A floating bar in a welding gun is centred by two coil springs, one on each side. Each spring needs a seat, a guide and a stop. Distances count from the bar's middle, along the springs.
- The bar is 16 mm thick and has a 19 mm hole.
- Each spring is 35 mm outside and 26 mm inside, and must be held at a length of 32 mm when the bar is centred.
- The bar may move 2.8 mm either way and must then meet a solid stop.
- An M10 bolt runs along the axis into a fixed frame, whose face is 44 mm from the bar's middle on one side. Tightening it must not change the springs' setting.
- Spring force reaches 420 N. The bar also shifts 0.6 mm sideways.
- Two per gun, 3,000 a year.

Two equal pieces that meet in the bar's middle make a solid column, so the bolt clamps metal and the springs keep their length. Each is turned from C45 and bored 10.5 mm for the M10 bolt.

The nose is 15 mm across and passes the bar's 19 mm hole with 2 mm to spare all round. At 10.8 mm it steps up to 25 mm. The bar's face is at 8 mm, so this shoulder is the stop after 2.8 mm. The 25 mm part also guides the spring from within. A flange of 38 mm starts at 40 mm and holds the spring at 32 mm; it is 4 mm thick and ends at the frame's face.

The cost is a narrow joint. After chamfers, the noses touch on a ring of 11.5 to 14 mm, only 50 mm². I limit the bolt to 10 kN, which gives 200 MPa there if the noses stand in line, and secure it with thread locker.

Only the bolt keeps them in line, so the bore fits it closely. The usual 11 mm would let each piece shift 0.5 mm on the bolt. Noses 1 mm out of line would share only 15 mm², and 10 kN would then give about 670 MPa, more than twice the 305 MPa at which normalised C45 yields. At 10.5 mm each piece can shift 0.25 mm, and the noses still share 37 mm², at 270 MPa.

The part in CadQuery (millimetres):

```python
"""Spring guide."""

import cadquery as cq

LEAD = 0.5  # lead-in chamfer

FLOAT_GAP = 2.8
BAR_T = 16
SEAT_D = 25
SEAT_T = 4
FLOAT_SPRING_D = 35
FLOAT_SPRING_L = 32
SEAT_L = SEAT_T + FLOAT_SPRING_L + BAR_T / 2
GUIDE_BORE = 10.5  # close on the M10 bolt, which keeps the two noses in line

nose_r = 15 / 2
nose_l = BAR_T / 2 + FLOAT_GAP
seat_r = SEAT_D / 2
flange_r = (FLOAT_SPRING_D + 3) / 2
flange_z = SEAT_L - SEAT_T
bore_r = GUIDE_BORE / 2

# The profile of the turned piece, outside and in the bore; each free edge is chamfered.
profile = [
    (nose_r - LEAD, 0),
    (nose_r, LEAD),
    (nose_r, nose_l),
    (seat_r - LEAD, nose_l),
    (seat_r, nose_l + LEAD),
    (seat_r, flange_z),
    (flange_r - LEAD, flange_z),
    (flange_r, flange_z + LEAD),
    (flange_r, SEAT_L - LEAD),
    (flange_r - LEAD, SEAT_L),
    (bore_r + LEAD, SEAT_L),
    (bore_r, SEAT_L - LEAD),
    (bore_r, LEAD),
    (bore_r + LEAD, 0),
]

result = cq.Workplane("XZ").polyline(profile).close().revolve(360, (0, 0, 0), (0, 1, 0))
```
